We need the lengthwise rail of a filling bench's frame, 72 a year. It spans 1,088 mm between two legs of 40 mm square T-slot profile. At each end one M8 screw comes through the leg on the rail's centre line and reaches 22 mm past the leg's face.

The same rail is used in three places. Two lie under a tray. The third lies under the rear edge of the top and must take an M8 T-slot nut for slot 8 in its upper face, 184 and 971 mm from the left end, to hold two column feet down. Loads: 250 N downward at mid-length, and up to 2,100 N upward at the right nut when someone pulls at the top of the machine above it. The room is wet, and the rail should not be wider than the legs.

The rail needs a slot on top and a threaded hole on its centre at both ends. A 40 mm T-slot profile in 6063-T6 brings the 8.2 mm slots and a 6.8 mm core hole with it, so the work is one saw cut to 1,088 mm and two tapped ends. It needs no paint in a wet room.

The core is tapped M8, 25 mm deep, which leaves 3 mm beyond the screw's 22 mm. The slot runs the whole length, so the column nuts slide to their places and need no drilled holes, and one piece serves all three positions.

Stiffness: the section's second moment is about 94,000 mm⁴. With 250 N at mid-span the rail sags 250 x 1088³ / (48 x 70,000 x 94,000) = 1.0 mm, and the stress is 68,000 x 20 / 94,000 = 14 MPa. The pull at the right nut bends it with 219 N m: 47 MPa.

The model, in CadQuery:

```python
"""Long rail, drawn standing on its left end: z = 0 is that end, and the +x face is the upper one in the frame."""

import cadquery as cq

TOP_L = 1168
LEG = 40
LONG_RAIL_L = TOP_L - 2 * LEG
SERIES_40 = (LEG, 8.2, 3, 21, 8, 13.4, 6.8, 5.8)
M8 = (8, 1.25)


def t_slot(series, length):
    size, slot, lip, chamber, core, floor, bore, void = series
    face, knee, wall = size / 2, core + (chamber - floor) / 2, size / 20
    side = [(face + 1, slot / 2), (face - lip, slot / 2), (face - lip, chamber / 2), (knee, chamber / 2), (core, floor / 2)]
    pitch = size - 2 * wall - void

    body = cq.Workplane("XY").rect(size, size).extrude(length).edges("|Z").fillet(size / 16)
    groove = cq.Workplane("XY").polyline(side + [(x, -y) for x, y in reversed(side)]).close().extrude(length)
    for angle in (0, 90, 180, 270):
        body = body.cut(groove.rotate((0, 0, 0), (0, 0, 1), angle))
    voids = cq.Workplane("XY").rarray(pitch, pitch, 2, 2).rect(void, void).extrude(length).edges("|Z").fillet(1)
    core_bore = cq.Workplane("XY").circle(bore / 2).extrude(length)
    return body.cut(voids).cut(core_bore)


series = SERIES_40
length = LONG_RAIL_L
thread = M8
depths = (25, 25)

bar = t_slot(series, length)
for end, depth in zip(("<Z", ">Z"), depths):
    bar = bar.faces(end).workplane(origin=(0, 0, 0)).hole(thread[0], depth)

result = bar
```
